- What it is: the visible silver roof of a toy quadcopter's body; it also holds four folding arms down. 100,000 a year.
- Datum: ground point on the centreline, x forward, z up, mm.
- Lower body's rim: z 20 back from x −12, z 32.5 from −8.5 to 7.5, z 41.5 forward of 8.3.
- Arm roots: axes (39.0, ±23.5) and (−35.4, ±24.3), bore 4.1, tops at z 41.2 and 19.8. Posts fill the bores up to z 38.9 and 17.5; 1.7 mm screws come up through them.
- A landing tips each arm upward with 640 N mm.
- Nose screws, 1.7 mm: (51.5, ±23), from z 39.
- Sensor pod on top, seat z 53: stem 6 × 8.6 at x 20.3, screws at x 10.8 and 31.4.
- Push button Ø10.6 at x −4.7, flange top z 49.
- Lamp lenses Ø9.3, axes y ±23.2, z 41.5.
- Battery leaves at the tail: 26.4 wide, top z 31.2.
- Leads below reach z 49.

The roof has to hold the arms as well as hide the works. I mould it in ABS with 1.2 mm walls and spray the outside silver. Its rim follows the step in the lower body, so it closes every arm's window from above and needs no slide. The front seam runs through the lamps' axes, so each lens hole is half in this part.

A 4 mm journal enters each arm's bore down to the post and is cored for the screw. At the front the tipping moment acts over about 9.5 mm of bearing face, so the roof side sees nearly 70 N. At the rear the relief over the open arm cuts the web back to 3.8 mm from the axis; that leaves about 7.2 mm, and nearly 90 N. A bare 1.2 mm skin would flex, so four webs brace each journal and bear on the root with 0.05 mm of play. A rib crosses the roof at each pair. Webs are 1.0 mm at their free edge, but the draft brings the rear ones to 1.2 mm at the roof, as thick as the skin itself. The usual limit against sink is about 0.7 mm, so they would show as faint lines in a smooth silver. They carry the arms, so I keep their thickness; instead the silver is a matt paint with a fine texture of its own, on the top and the sides, where the webs end too, to mask the lines. A fine texture in the mould would not do, as the paint would fill it. This paint goes on thicker than a smooth one, so the spray mask covers the lens holes and the pod's slot, which have only 0.05 and 0.1 mm of play a side. I ask the button's designer for the same paint, so that the two match; the guide's 0.2 mm of play a side leaves room for it.

The button gets an 11 mm guide with a lead-in, and the sensor pod a raised plinth.

CAD program (CadQuery, mm):

```python
"""Canopy. Its outside gets a matt silver paint with a fine texture, which masks the sink over the webs."""

import math
import cadquery as cq

WALL = 1.2  # body shells
THIN = 1.0  # arms, pod and battery
RIB, WEB = 1.1, 1.0  # ribs; those behind a face that shows
SIDE_DRAFT = 0.7
DRAFT = 1.5
BOSS_DRAFT = 0.6
SHUT_DRAFT = 3  # edges of windows, where one half of the mould shuts on the other
COVE, THIN_COVE = WALL / 2, THIN / 2  # radius of inside corners
SMALL, LARGE = 1.4, 1.7  # tapping screws
PILOT = {SMALL: 1.1, LARGE: 1.35}
CLEAR = {SMALL: 1.6, LARGE: 1.9}
BOSS = {SMALL: 3.3, LARGE: 3.8}
LEAD_IN = 0.3
SIDES = (1, -1)
ROTOR_X, ROTOR_Y = 77, 95
ARMS = {
    "front": dict(way=1, length=81, heading=62, base=32, root=2.2),
    "rear": dict(way=-1, length=82, heading=120.5, base=9, root=3.8),
}
RIM_Z, STEP_Z, SKIRT_Z = 41.5, 32.5, 20
RIM = [(-70, SKIRT_Z), (-12, SKIRT_Z), (-8.5, STEP_Z), (7.5, STEP_Z), (8.3, RIM_Z), (90, RIM_Z)]  # the seam of canopy and chassis
HULL = [(-54, 19.4, 49, 4), (-42, 19.4, 50, 4), (-21, 19.4, 51.4, 4), (-3, 19.4, 52.1, 4), (8, 19.4, 51.9, 4), (15, 20, 51.5, 4), (22, 22.2, 51.1, 4.4),
        (28, 25.7, 50.6, 5), (36, 28.8, 50, 6), (45, 30.1, 49.4, 7), (54, 30.5, 49.1, 7.2), (66, 30.5, 49.1, 7.2)]
CROWN = 0.25
FLUTE = [(-56, 13.3, 48.7, 19.4, 44.3), (-36, 13.5, 50.2, 19.4, 45.7), (-18, 13.6, 51.2, 19.4, 46.4), (0, 13.8, 51.8, 19.4, 46.5), (11, 13.8, 51.5, 19.7, 46),
         (19, 14, 51, 21.2, 45.3), (27, 14.3, 50.4, 25, 44.5), (37, 15, 49.7, 28.5, 44.5), (43, 16.5, 49.4, 29, 45), (47, 19, 49.3, 29, 46.2), (50, 22, 49.6, 29, 47.6), (54, 25, 51.5, 30, 50.5)]
FLUTE_R = 17
GILLS = [(-35.8, -31.2), (-30, -24.8), (-23.6, -18.4)]  # from x to x, at their lower ends
GILL_Y, GILL_SLANT, GILL_DEPTH = (14.7, 18.3), 2, 0.45
TAIL_PLAN = [(-49.4, 14), (-36, 20.6), (-10, 36), (80, 36)]  # at the ledge
TAIL_LEAN = 7
MOUTH_GUSSET, MOUTH_R = [(-48.7, 11), (-44.4, 15.7), (-48.7, 13.7)], 0.8  # inside each corner over the battery's mouth; that corner's radius
HULL_SIDE = [(-60, 5), (66, 5), (66, 34.5), (49, 54), (-35, 54), (-43.5, 49.4), (-46, 47.6), (-60, 30)]  # its front slope makes the small step across the nose
SKIRT_PLAN = [(-50.2, 16.3), (-36.7, 31.5), (-24.5, 31.5), (-14.5, 15.5)]
SKIRT_LEVELS = [(26.3, 0.12), (29.4, 1.9), (30.6, 3.6)]  # z, how far drawn in
SKIRT_BLEND = 1.5
DIMPLE_AT, DIMPLE = (-30.5, 26.2), (10, 2.2, 0.35)
TUBE_Y, TUBE_R, TUBE_X, TUBE_BLEND = 23.2, 7, (51.5, 73.3), 1
DECK_SIDE = [(50.5, 30), (63.2, 30), (62.7, 44), (61.8, 45.9), (60, 47.2), (57, 48), (50.5, 48.3)]
LENS_D = 9.4
LUG_R = 4.4
BUTTON_X = -4.7
BUTTON_D = 10.6
BUTTON_SEAT = 49.5
PLINTH_PLAN, PLINTH_Z = [(7.5, 5.8), (35, 5.8)], 53  # under the sensor pod
NOSE_SCREW, NOSE_POST_Z = (51.5, 23), 39
TIES = [(-37.6, 45), (41.2, 45.3)]  # a rib across the roof at each pair of hinges: x, lower edge
ROOT_H = 7
END_PLAY = 0.3
POST_H = 5
JOURNAL_D = 4
SLEEVE_D = 6.9
THRUST_PLAY = 0.05
JOURNAL_WEBS = {"front": ((0, 9), (60, 7), (-58, 11.3), (180, 3.3)), "rear": ((0, 10), (55, 10), (-55, 10), (180, 3.3))}  # angle from the open arm, reach
THRUST_R = 6  # toward the open arm the faces under and over the root reach so far, which keeps it from rocking; the relief over a rear arm cuts the upper one back to 3.8
ARM_HALF = 5.9
SENSOR_SCREWS, SENSOR_SLOT = (10.8, 31.4), (3.8, 6.4)
STACK_X = 20.3
PACK_X = (-50.6, 20.5)
PACK_HALF = 12.5
PACK_Z = (18, 30.5)
TUNNEL_DRAFT = 0.55
TUNNEL_PLAY = 0.2


def slope(angle):
    return math.tan(math.radians(angle))


def polar(r, angle, about=(0, 0)):
    return about[0] + r * math.cos(math.radians(angle)), about[1] + r * math.sin(math.radians(angle))


def both(half):
    """A whole outline from its left half, which runs from tail to nose."""
    return [(x, -y) for x, y in half] + half[::-1]


def oblong(x0, x1, y0, y1):
    return [(x0, y0), (x1, y0), (x1, y1), (x0, y1)]


def drawn_in(outline, by):
    """The outline with every side moved inward."""
    pairs = list(zip(outline, outline[1:] + outline[:1]))
    hand = math.copysign(1, sum(a[0] * b[1] - a[1] * b[0] for a, b in pairs))
    normals = [cq.Vector(a[1] - b[1], b[0] - a[0], 0).normalized() * hand for a, b in pairs]
    moves = [(m + n) * (by / (1 + m.dot(n))) for m, n in zip(normals[-1:] + normals, normals)]
    return [(x + m.x, y + m.y) for (x, y), m in zip(outline, moves)]


def polygon_face(corners):
    return cq.Face.makeFromWires(cq.Wire.makePolygon([cq.Vector(*p) for p in corners], close=True))


def faceted(rings):
    """A solid with flat faces through rings of corners."""
    sides = [[a[k - 1], a[k], b[k], b[k - 1]] for a, b in zip(rings, rings[1:]) for k in range(len(a))]
    shell = cq.Shell.makeShell([polygon_face(corners) for corners in (rings[0], rings[-1], *sides)])
    return cq.Workplane(obj=cq.Solid.makeSolid(shell).fix())


def drafted(outline, z0, z1, draft, at=None, inset=0):
    """A prism from z0 to z1 that has the outline at height `at` and narrows upward by the draft, or downward if that is negative."""
    at = z0 if at is None else at
    return faceted([[(x, y, z) for x, y in drawn_in(outline, inset + (z - at) * slope(draft))] for z in (z0, z1)])


def across(side, half=60):
    """A prism along Y with this outline in X and Z."""
    return cq.Workplane("XZ").polyline(side).close().extrude(half, both=True)


def over(line):
    return across([*line, (line[-1][0], 120), (line[0][0], 120)])


def post(at, d, root, tip, draft=BOSS_DRAFT):
    """A round boss, d across at its tip, that thickens toward its root."""
    height = abs(tip - root)
    way = cq.Vector(0, 0, math.copysign(1, tip - root))
    return cq.Workplane(obj=cq.Solid.makeCone(d / 2 + height * slope(draft), d / 2, height, cq.Vector(at[0], at[1], root), way))


def rod(d, start, end):
    way = cq.Vector(*end) - cq.Vector(*start)
    return cq.Workplane(obj=cq.Solid.makeCylinder(d / 2, way.Length, cq.Vector(*start), way))


def pilot(at, screw, mouth, floor):
    """A cored hole for a tapping screw, with its lead-in."""
    way, d = math.copysign(1, floor - mouth), PILOT[screw]
    core = post(at, d - abs(floor - mouth) * slope(BOSS_DRAFT), mouth, floor)
    return core.union(post(at, d, mouth - way * 0.05, mouth + way * LEAD_IN, 35))


def rounded(corners, radius):
    face = polygon_face(corners)
    return face.fillet2D(radius, face.Vertices()).outerWire()


def inside_corners(body, before=None, longer=0):
    """The edges of that length or more, new since the body before, at which two faces meet in a sharp hollow."""
    old = set() if before is None else {edge.hashCode() for edge in before.edges().vals()}
    normals, corners = {}, []
    for face in body.faces().vals():
        for edge in face.Edges():
            if edge.hashCode() in old or edge.Length() < longer:
                continue
            middle = edge.positionAt(0.5)
            normal = face.normalAt(middle)
            first = normals.setdefault(edge.hashCode(), normal)
            # a step out of one face and back behind the other ends in material only at a hollow
            if normal.cross(first).Length > 0.5 and body.val().isInside(middle + (normal - first) * 0.03):
                corners.append(edge)
    return body.newObject(corners)


def evenly(rows, count):
    """Rows at even steps of x, on curves that pass through the given ones without overshooting."""
    rates = [[(v - u) / (b[0] - a[0]) for u, v in zip(a, b)] for a, b in zip(rows, rows[1:])]
    slopes = [rates[0], *([2 * p * q / (p + q) if p * q > 0 else 0 for p, q in zip(a, b)] for a, b in zip(rates, rates[1:])), rates[-1]]
    out = []
    for i in range(count):
        x = rows[0][0] + (rows[-1][0] - rows[0][0]) * i / (count - 1)
        k = max(n for n in range(len(rows) - 1) if rows[n][0] <= x)
        h = rows[k + 1][0] - rows[k][0]
        t = (x - rows[k][0]) / h
        out.append([(1 + 2 * t) * (1 - t) ** 2 * a + t * (1 - t) ** 2 * h * p + t * t * (3 - 2 * t) * b + t * t * (t - 1) * h * q
                    for a, b, p, q in zip(rows[k], rows[k + 1], slopes[k], slopes[k + 1])])
    return out


def pair(shape):
    return shape.newObject([shape.val(), shape.val().mirror("XZ")])


def together(shapes):
    """All their solids on one stack."""
    return cq.Workplane().newObject([solid for shape in shapes for solid in shape.solids().vals()])


def hinge_at(end, side=1):
    arm = ARMS[end]
    x, y = polar(-arm["length"], arm["heading"], (arm["way"] * ROTOR_X, ROTOR_Y))
    return x, side * y


def hinge_floor(end):
    """The face of the chassis under the arm's root."""
    return ARMS[end]["base"] + ARMS[end]["root"] - END_PLAY


def bow(x, centre, r, a0, a1):
    """An arc across X, as a curve that lofts lightly."""
    reach = 4 / 3 * r * slope((a1 - a0) / 4)
    first, last = polar(r, a0, centre), polar(r, a1, centre)
    return cq.Edge.makeBezier([cq.Vector(x, *p) for p in (first, polar(reach, a0 + 90, first), polar(reach, a1 - 90, last), last)])


def flute(grow):
    rings = []
    for x, y0, z0, y1, z1 in evenly(FLUTE, 30):
        tilt = math.degrees(math.atan2(z1 - z0, y1 - y0))
        centre = polar(math.sqrt(FLUTE_R**2 - math.dist((y0, z0), (y1, z1)) ** 2 / 4), tilt + 90, ((y0 + y1) / 2, (z0 + z1) / 2))
        arc = bow(x, centre, FLUTE_R + grow, tilt - 130, tilt - 50)
        hub = cq.Vector(x, *centre)
        rings.append(cq.Wire.assembleEdges([arc, cq.Edge.makeLine(arc.endPoint(), hub), cq.Edge.makeLine(hub, arc.startPoint())]))
    return cq.Workplane(obj=cq.Solid.makeLoft(rings))


def hull(inset):
    rings = []
    for x, half, top, radius in evenly(HULL, 21):
        r, eaves = radius - inset, top - CROWN - radius
        y = half - radius - (eaves - RIM_Z) * slope(SIDE_DRAFT)
        foot = y + r + (eaves - 10) * slope(SIDE_DRAFT)
        left, right = bow(x, (y, eaves), r, SIDE_DRAFT, 88), bow(x, (-y, eaves), r, 92, 180 - SIDE_DRAFT)
        crown = cq.Edge.makeBezier([left.endPoint(), cq.Vector(x, 0, top + CROWN - inset), right.startPoint()])
        left_foot, right_foot = cq.Vector(x, foot, 10), cq.Vector(x, -foot, 10)
        rings.append(cq.Wire.assembleEdges([
            cq.Edge.makeLine(left_foot, left.startPoint()), left, crown, right,
            cq.Edge.makeLine(right.endPoint(), right_foot), cq.Edge.makeLine(right_foot, left_foot),
        ]))
    return cq.Workplane(obj=cq.Solid.makeLoft(rings))


def tubes(inset, way):
    """The two lamp tubes, their ends drafted for the half that lies on that side of the seam."""
    end = [(TUBE_X[1] - inset - way * dz * slope(DRAFT), RIM_Z + dz) for dz in (-10, 10)]
    axis = RIM_Z - way * 0.05
    tube = rod(2 * (TUBE_R - inset), (TUBE_X[0], TUBE_Y, axis), (TUBE_X[1] + 2, TUBE_Y, axis))
    tube = tube.intersect(across([(40, end[0][1]), *end, (40, end[1][1])]))
    return pair(tube if inset else tube.faces(">X").edges().fillet(TUBE_BLEND))


def canopy_skin(inset):
    """The canopy's outer body, or what lies so far under its surface; it runs on below the seam."""
    ledge = SKIRT_LEVELS[-1][0]
    body = (
        hull(inset)
        .intersect(across(drawn_in(HULL_SIDE, inset)))
        .intersect(drafted(both(TAIL_PLAN), 5, 60, SIDE_DRAFT, ledge, inset))
        .intersect(drafted(both(TAIL_PLAN), 5, 60, TAIL_LEAN, ledge + 2, inset))
        .cut(pair(flute(inset * 1.15)))
    )
    levels = [(12, -0.15), *((z - inset * k, by) for (z, by), k in zip(SKIRT_LEVELS, (0.3, 0.9, 1.1)))]
    rings = [[(x, y, z) for x, y in drawn_in(both(SKIRT_PLAN), by + inset)] for z, by in levels]
    if inset:
        skirt = faceted(rings)
    else:
        skirt = cq.Workplane(obj=cq.Solid.makeLoft([rounded(ring, SKIRT_BLEND) for ring in rings], True))
    deck = across([(max(x - inset * (x < 52), DECK_SIDE[0][0]), z) for x, z in drawn_in(DECK_SIDE, inset)], TUBE_Y - 1.5)
    plinth = drafted(both(PLINTH_PLAN), 47, PLINTH_Z - inset, 10, PLINTH_Z, inset)
    return body.union(skirt).union(together([deck.union(tubes(inset, 1)), plinth]))


def lens_holes():
    return pair(rod(LENS_D, (TUBE_X[1] - 2, TUBE_Y, RIM_Z), (TUBE_X[1] + 2, TUBE_Y, RIM_Z)))


def lens_lugs(way):
    """They stand behind each lens's flange."""
    x = TUBE_X[1] - WALL - 1.3
    z0, z1 = sorted(RIM_Z + way * r for r in (LUG_R, TUBE_R - WALL / 2))
    return pair(drafted(oblong(x - RIB, x, TUBE_Y - 1.2, TUBE_Y + 1.2), z0, z1, -way))


def canopy_notches():
    """The battery's mouth, and the reliefs over the open rear arms."""
    half, _, top = tunnel_at(PACK_X[0], 0.1)
    arm, (x, y) = ARMS["rear"], hinge_at("rear")
    relief = drafted(oblong(3.6, 14, -4, ARM_HALF), SKIRT_Z - 2, SKIRT_Z + 2.5, 5)
    relief = relief.rotate((0, 0, 0), (0, 0, 1), arm["heading"]).translate((x, y, 0))
    mouth = drafted(oblong(-56, -43, -half, half), SKIRT_Z - 2, top, SHUT_DRAFT, top)
    return [mouth.edges("|X").edges(">Z").fillet(MOUTH_R), pair(relief)]


def tunnel_at(x, grow=0):
    """Half width, floor and roof of the battery tunnel, which widens toward its mouth."""
    more = (PACK_X[1] - x) * slope(TUNNEL_DRAFT) + TUNNEL_PLAY + grow
    return PACK_HALF + more, PACK_Z[0] - more, PACK_Z[1] + more


mid_flute, mid_skin = flute(WALL / 2), canopy_skin(WALL / 2)  # halfway through the wall

bosses = [post(NOSE_SCREW, BOSS[LARGE], 48.2, NOSE_POST_Z).cut(mid_flute).cut(pilot(NOSE_SCREW, LARGE, NOSE_POST_Z, 46.9))]
webs = []
for end, roof, skin in (("front", 47, 43.7), ("rear", 29.5, 29.3)):  # each journal is cored up to the skin
    at, tip, seat = hinge_at(end), hinge_floor(end) + POST_H, hinge_floor(end) + END_PLAY + ROOT_H + THRUST_PLAY
    journal = (
        post(at, JOURNAL_D, roof, seat)
        .union(rod(JOURNAL_D, (*at, seat), (*at, tip + LEAD_IN)))
        .union(post(at, JOURNAL_D - 2 * LEAD_IN, tip + LEAD_IN, tip, 45))
    )
    bosses.append(journal.cut(mid_flute).cut(pilot(at, LARGE, tip, skin)))
    for angle, reach in JOURNAL_WEBS[end]:
        web = drafted(oblong(JOURNAL_D / 2 - 0.5, reach, -WEB / 2, WEB / 2), seat - 1, PLINTH_Z, -BOSS_DRAFT, seat)
        web = web.intersect(over([(0, seat), (SLEEVE_D / 2 if angle else THRUST_R, seat), (15, seat + 1)]))
        webs.append(web.rotate((0, 0, 0), (0, 0, 1), ARMS[end]["heading"] + angle).translate((*at, 0)))
gill_floor = flute(GILL_DEPTH)
gills = [
    drafted([(x0 + GILL_SLANT, GILL_Y[0]), (x1 + GILL_SLANT, GILL_Y[0]), (x1, GILL_Y[1]), (x0, GILL_Y[1])], 44, 53, -DRAFT, 48).intersect(gill_floor)
    for x0, x1 in GILLS
]

canopy = canopy_skin(0).intersect(over(RIM))
canopy = (
    inside_corners(canopy, longer=5)
    .filter(lambda e: DECK_SIDE[-1][1] + 1 <= e.positionAt(0.5).z <= PLINTH_Z)
    .fillet(COVE)  # the plinth's foot
)
before = canopy
canopy = canopy.cut(canopy_skin(WALL))
canopy = (
    inside_corners(canopy, before, 5)
    .filter(lambda e: TAIL_PLAN[0][0] <= e.positionAt(0.5).x <= TUBE_X[0])
    .fillet(COVE)
)

# webs that brace the hinge journals against a landing and hold the arms down
canopy = canopy.union(together([pair(web.intersect(mid_skin)) for web in webs]))
before = canopy
canopy = canopy.union(together([
    drafted(oblong(x - WEB / 2, x + WEB / 2, -NOSE_SCREW[1], NOSE_SCREW[1]), z, PLINTH_Z, -BOSS_DRAFT).intersect(mid_skin)
    for x, z in TIES
]))
canopy = (
    inside_corners(canopy, before, 4)
    .filter(lambda e: 0 <= e.positionAt(0.5).x <= TUBE_X[0])
    .fillet(THIN_COVE)
)
canopy = canopy.union(pair(drafted(MOUTH_GUSSET, SKIRT_LEVELS[1][0], 46, -BOSS_DRAFT).intersect(mid_skin)))
canopy = canopy.cut(together([*canopy_notches(), lens_holes()]))

# hinge journals and nose bosses
canopy = canopy.union(together([*(pair(boss) for boss in bosses), lens_lugs(1)]))

# gills in the flutes, a dimple on each rear shoulder
canopy = canopy.cut(together([pair(gill) for gill in gills]))
canopy = canopy.cut(
    cq.Workplane("XY", origin=(0, 0, SKIRT_LEVELS[-1][0] - DIMPLE[2]))
    .pushPoints([(DIMPLE_AT[0], s * DIMPLE_AT[1]) for s in SIDES])
    .slot2D(*DIMPLE[:2])
    .extrude(1)
)

# the button's guide, with its lead-in
before = canopy
canopy = canopy.union(post((BUTTON_X, 0), BUTTON_D + 2.8, 51.4, BUTTON_SEAT))
canopy = inside_corners(canopy, before).fillet(COVE)
canopy = canopy.cut(cq.Workplane("XY", origin=(BUTTON_X, 0, BUTTON_SEAT)).circle(BUTTON_D / 2 + 0.2).extrude(5))
canopy = canopy.cut(cq.Workplane(obj=cq.Solid.makeCone(BUTTON_D / 2 + 0.6, BUTTON_D / 2 + 0.1, 0.75, cq.Vector(BUTTON_X, 0, BUTTON_SEAT), cq.Vector(0, 0, 1))))

# the sensor pod's screws and stem
canopy = canopy.cut(
    cq.Workplane("XY", origin=(0, 0, PLINTH_Z))
    .pushPoints([(x, 0) for x in SENSOR_SCREWS])
    .circle(CLEAR[LARGE] / 2)
    .extrude(-2)
)
canopy = canopy.cut(
    cq.Workplane("XY", origin=(STACK_X, 0, PLINTH_Z))
    .rect(*(size + 2 * RIB + 0.2 for size in SENSOR_SLOT))
    .extrude(-2)
    .edges("|Z")
    .fillet(0.6 + RIB)
)

result = canopy
```
